This is the lower end of a hand-held wand for catching jellyfish. The customer fixes the tube at 10 mm outside, 8 mm bore and 100 mm long, and will cut the full wand from the stock you choose.

Measured from the lower end, a socket clamps the first 50 mm. A 2.7 mm peg enters from each side, along x, at 8 mm. A 6.4 mm water hose comes down the bore and turns out toward −x on a brass elbow at 20 mm. The elbow's body is 6.3 mm across; it reaches 3.2 mm below its outlet's axis and 9.5 mm above, and has to go in from the side.

The wand is held near upright in sea water, with stainless screws close by. The head weighs 1.3 N. Ten a year, at low cost.

Carbon tube is the stiff choice, but wet with sea water it corrodes brass, and the elbow can touch it. Phenolic laminate does not conduct, is cheap, and comes as tube of this size. It is far less stiff, which an upright wand can accept.

The tube is sawn to 100 mm, then slotted and drilled in V-blocks.

The slot goes through the −x wall only. It is 6.8 mm wide, which leaves 0.25 mm on each side of the elbow, and 14 mm long, because the elbow is 12.7 mm high and enters from the side. Its lower end is a half round centred on the outlet's axis.

A 3 mm hole through both walls takes the pegs. Between it and the slot, 7.1 mm of tube stays whole.

The model, in CadQuery:

```python
"""Rod."""

import cadquery as cq

PEG_H = 9
PEG_HOLE_D = 3
OUTLET_H, OUTLET_D = 21, 6.8
ROD_D = 10
ROD_BORE = 8
ROD_L = 100
ROD_SLOT_L = 14  # long enough to put the elbow in
ROD_CLEAR = 1  # the rod's lower end stands so far above the socket's foot, from which PEG_H and OUTLET_H count
ROD_PEG_H = PEG_H - ROD_CLEAR
ROD_OUTLET_H = OUTLET_H - ROD_CLEAR

rod = cq.Workplane("XY").circle(ROD_D / 2).circle(ROD_BORE / 2).extrude(ROD_L)

# The slot by which the water leaves the rod
slot = (
    cq.Workplane("YZ")
    .center(0, ROD_OUTLET_H + (ROD_SLOT_L - OUTLET_D) / 2)
    .slot2D(ROD_SLOT_L, OUTLET_D, 90)
    .extrude(-ROD_D)
)
peg_hole = (
    cq.Workplane("YZ")
    .center(0, ROD_PEG_H)
    .circle(PEG_HOLE_D / 2)
    .extrude(ROD_D, both=True)
)

result = rod.cut(slot).cut(peg_hole)
```
